We need the piece that turns a piston's stroke into the motion of three gripper jaws, 800 a year. Datum: the axis, with z = 0 at the housing stop that it meets when closed, positive toward the piston. It travels 8.4 mm the other way.

Each jaw, at 0, 120 and 240°, has a slot slanting 36° from the axis. Its lips start on a line through radius 10.7 at z 0 that runs inward as z falls. They are 2 thick with a 3.2 mouth; the slot behind is 2.5 deep and 6 wide. The jaw's cheeks stand 3.5 to 6.2 either side of its centreline, in to radius 6.

Flat housing ways, 4.6 wide, lie 8.5 from the axis at 60, 180 and 300°. Toward the piston it passes a 6.2 hole with a 6 x 1.5 O-ring, then enters a 6 mm socket with a 6 x 1 O-ring, ending at z 19.7, where an M3 screw draws it tight. The greatest pull is 472 N.

One piece does it all: a star-shaped plate with the rod on its back. It is turned from 16MnCr5, milled to the star, indexed three times for the hooks, then case hardened and ground, because every working face slides.

The plate is 4.5 thick. Each arm ends in a T-head 5.6 wide and 2.42 thick, with 0.08 of play in its slot. The pull per hook is 157 N, or 157/sin 36 = 267 N square to the slope. On a neck 2.8 wide and about 5.5 long that is only 17 MPa. The arm is worse off: at radius 7.2 the notches leave it 4.2 wide, and 157 N on a lever of 4.4 bends it with 157 x 4.4 / (4.2 x 4.5²/6) = 49 MPa, to which the outward pull of 157/tan 36 = 216 N adds 11. Even 60 MPa is little for this steel, so wear decides the material, not strength. The head's back bears on a 2.4 land, where a wheel can reach the slot's floor.

Three pads at 8.47 run on the ways and keep side load off the rod. Round notches between arms and pads clear the cheeks. The rod is 5.96, with a grinding relief at its root, a tapered tip for the seals and an M3 thread in its end.

The part in CadQuery (millimetres):

```python
"""Wedge. z = 0 is the plate's front face, so the housing stop, the brief's z = 0, is at z = 4.5 here.
GUIDE_FLOOR (that same stop), WALL_TOP, WEDGE_Z and PISTON_Z are heights above the housing's front face."""

import math
import cadquery as cq

M3 = 3
M3_CORE = 2.5
EDGE = 0.2
LEAD_IN = 0.3
JAW_ANGLES = (90, 210, 330)
GUIDE_FLOOR = 14.5
WAY_ANGLES = tuple(a - 60 for a in JAW_ANGLES)
WAY_R = 8.5
WALL_TOP = 18.8
GUIDE_PLAY = 0.06
WEDGE_ANGLE, RAMP_HEEL = 36, 10.7
HOOK_LIP = 2
HOOK_SLOT_T = 2.5
HOOK_PLAY, ARM_W, ARM_NECK_W = 0.08, 5.6, 2.8  # head and slot are ground to size after hardening
HEAD_LAND_W, HEAD_RELIEF = 2.4, 0.25  # the head's back bears on a land, where the wheel reaches the slot's floor between the lips
HOOK_LEAD_IN = 0.4
WEDGE_D, WEDGE_T = 31, 4.5
PAD_R = WAY_R - GUIDE_PLAY / 2  # three ground pads run on the housing's ways and take the hooks' side load off the rod
NOTCH_D, NOTCH_X, NOTCH_Y = 6, 8.5, 4.8  # room for the jaws' cheeks between arms and pads
WEDGE_Z = GUIDE_FLOOR - WEDGE_T  # closed, the wedge stops on the floor of the guides
TRAVEL = 8.4  # of the piston
SOCKET_D, SOCKET_PLAY = 6, 0.04  # the rod's seat in the piston
ROD_D, ROD_TIP_L = SOCKET_D - SOCKET_PLAY, 0.6
ROD_RELIEF_D, ROD_RELIEF_W, ROD_RELIEF_RAMP, ROD_ROOT_R = 5.6, 1, 0.4, 0.4
ROD_THREAD_L, ROD_DRILL_L = 7.5, 9.5
PISTON_Z = WALL_TOP + TRAVEL
SOCKET_DEPTH = 7
WEDGE_L = PISTON_Z + SOCKET_DEPTH - WEDGE_Z


def ramp_plane(z0=0):
    """Section of the hook: x leaves the jaw's ramp at right angles, z runs along the slope. z0 is the piece's origin in the housing."""
    a = math.radians(WEDGE_ANGLE)
    return cq.Plane((RAMP_HEEL, 0, GUIDE_FLOOR - z0), (math.cos(a), 0, -math.sin(a)), (math.sin(a), 0, math.cos(a)))


# Three arms, and between them three guide pads
notch_r = math.hypot(NOTCH_X, NOTCH_Y)
notch_angle = math.degrees(math.atan2(NOTCH_Y, NOTCH_X))
profile = (
    cq.Sketch()
    .parray(WEDGE_D / 2, 0, 360, len(JAW_ANGLES))
    .rect(WEDGE_D, ARM_W)
    .reset()
    .parray(PAD_R / 2, WAY_ANGLES[0] - JAW_ANGLES[0], 360, len(WAY_ANGLES))
    .rect(PAD_R, 2 * NOTCH_Y)
    .reset()
    .circle(WEDGE_D / 2, mode="i")
    .reset()
    .parray(notch_r, notch_angle, 360, len(JAW_ANGLES))
    .circle(NOTCH_D / 2, mode="s")
    .reset()
    .parray(notch_r, -notch_angle, 360, len(JAW_ANGLES))
    .circle(NOTCH_D / 2, mode="s")
    .reset()
    .clean()
)
wedge = (
    cq.Workplane("XY")
    .placeSketch(profile)
    .extrude(WEDGE_T)
    .faces(">Z")
    .edges()
    .chamfer(HOOK_LEAD_IN)
)

# Each arm ends in a slanting T-head
head_x = HOOK_LIP + HOOK_SLOT_T - HOOK_PLAY / 2
lip_x = HOOK_LIP + HOOK_PLAY / 2
head_cutter = (
    cq.Workplane(ramp_plane(WEDGE_Z))
    .pushPoints([(head_x + WEDGE_T / 2, 0)])
    .rect(WEDGE_T, 2 * ARM_W)
    .extrude(2 * WEDGE_T, both=True)
    .pushPoints([(head_x, side * (HEAD_LAND_W + ARM_W / 2) / 2) for side in (-1, 1)])
    .rect(2 * HEAD_RELIEF, ARM_W / 2)
    .extrude(2 * WEDGE_T, both=True)
    .pushPoints([(lip_x - HOOK_SLOT_T / 2, side * (ARM_NECK_W + ARM_W) / 2) for side in (-1, 1)])
    .rect(HOOK_SLOT_T, ARM_W)
    .extrude(2 * WEDGE_T, both=True)
)
for a in JAW_ANGLES:
    wedge = wedge.cut(head_cutter.rotate((0, 0, 0), (0, 0, 1), a - JAW_ANGLES[0]))

# Piston rod, with a grinding relief at its root and a lead-in for the seals
rod = (
    cq.Workplane("XZ")
    .polyline([
        (0, WEDGE_T),
        (ROD_RELIEF_D / 2, WEDGE_T),
        (ROD_RELIEF_D / 2, WEDGE_T + ROD_RELIEF_W - ROD_RELIEF_RAMP),
        (ROD_D / 2, WEDGE_T + ROD_RELIEF_W),
        (ROD_D / 2, WEDGE_L - ROD_TIP_L),
        (ROD_D / 2 - LEAD_IN, WEDGE_L),
        (0, WEDGE_L),
    ])
    .close()
    .revolve(360, (0, 0, 0), (0, 1, 0))
)
wedge = (
    wedge.union(rod)
    .edges("%CIRCLE")
    .edges(cq.selectors.NearestToPointSelector((0, 0, WEDGE_T)))
    .fillet(ROD_ROOT_R)
)
wedge = (
    wedge.faces(">Z")
    .workplane(origin=(0, 0, WEDGE_L))
    .cskHole(M3, M3 + 2 * EDGE, 90, depth=ROD_THREAD_L)
    .faces(">Z")
    .workplane(origin=(0, 0, WEDGE_L))
    .hole(M3_CORE, ROD_DRILL_L)
)

result = wedge
```
